In a 2000 kVA transformer with a 4160 V star winding, the lower ends of the three phases have to be joined to one neutral point, on one piece per transformer and 40 a year. The phase leads are upright copper bars, 50 mm wide and 6 mm thick, whose 13.5 mm holes lie in one level row at 0, 720 and 1440 mm with their front faces flush. An earth lead with a 24 mm wide lug hangs down from the joint at 1440 mm, and the neutral's cable leaves level at 1510 mm with a lug 32 mm wide; both lugs have 13 mm holes. Each phase brings up to 278 A, the neutral cable may carry as much, and an earth fault sends 4.8 kA to the earth lead, in cooling air that enters at up to 40 °C.

All the joints lie in one plane, so a flat strip is enough: copper, 50 × 6 mm and 1560 mm long, cut by laser with its holes and round ends. It needs no bend.

The section is 300 mm², so 278 A gives 0.93 A/mm². At a hole 36.5 × 6 = 219 mm² remain, and there it is 1.27 A/mm², which is still low for copper in warm air. Being 50 mm high, the strip also covers the last 50 mm of each phase lead, but for two corners at its round end.

Four 13.5 mm holes take M12 bolts. Their 0.75 mm of play all round lets the bar go on although three separately wound coils never stand exactly 720 mm apart. The neutral cable has its own hole, 70 mm beyond the third lead, so its lug lies clear of the earth lead's and can come off without opening a phase joint. The copper stays bare, and the joints are brushed and greased.

The part in build123d (millimetres):

```python
"""Neutral bar."""

from build123d import *

LEG_PITCH = 720
BAR_W = 50
BAR_T = 6
LUG_UP = 70
CLEAR = {5: 5.5, 6: 6.6, 8: 9, 10: 11, 12: 13.5, 16: 17.5, 20: 22}  # clearance holes


def pierce(d, *points):
    """Holes right through, along z."""
    with Locations(*points):
        Hole(d / 2)


def link(centres, width, t, d):
    """A flat bar with round ends and a hole in each, along x."""
    with BuildPart() as part:
        with BuildSketch():
            SlotCenterPoint((centres / 2, 0), (centres, 0), width)
        extrude(amount=t)
        pierce(d, (0, 0), (centres, 0))
    return part.part


with BuildPart() as part:
    add(link(2 * LEG_PITCH + LUG_UP, BAR_W, BAR_T, CLEAR[12]))
    pierce(CLEAR[12], (LEG_PITCH, 0), (2 * LEG_PITCH, 0))

result = part.part
```
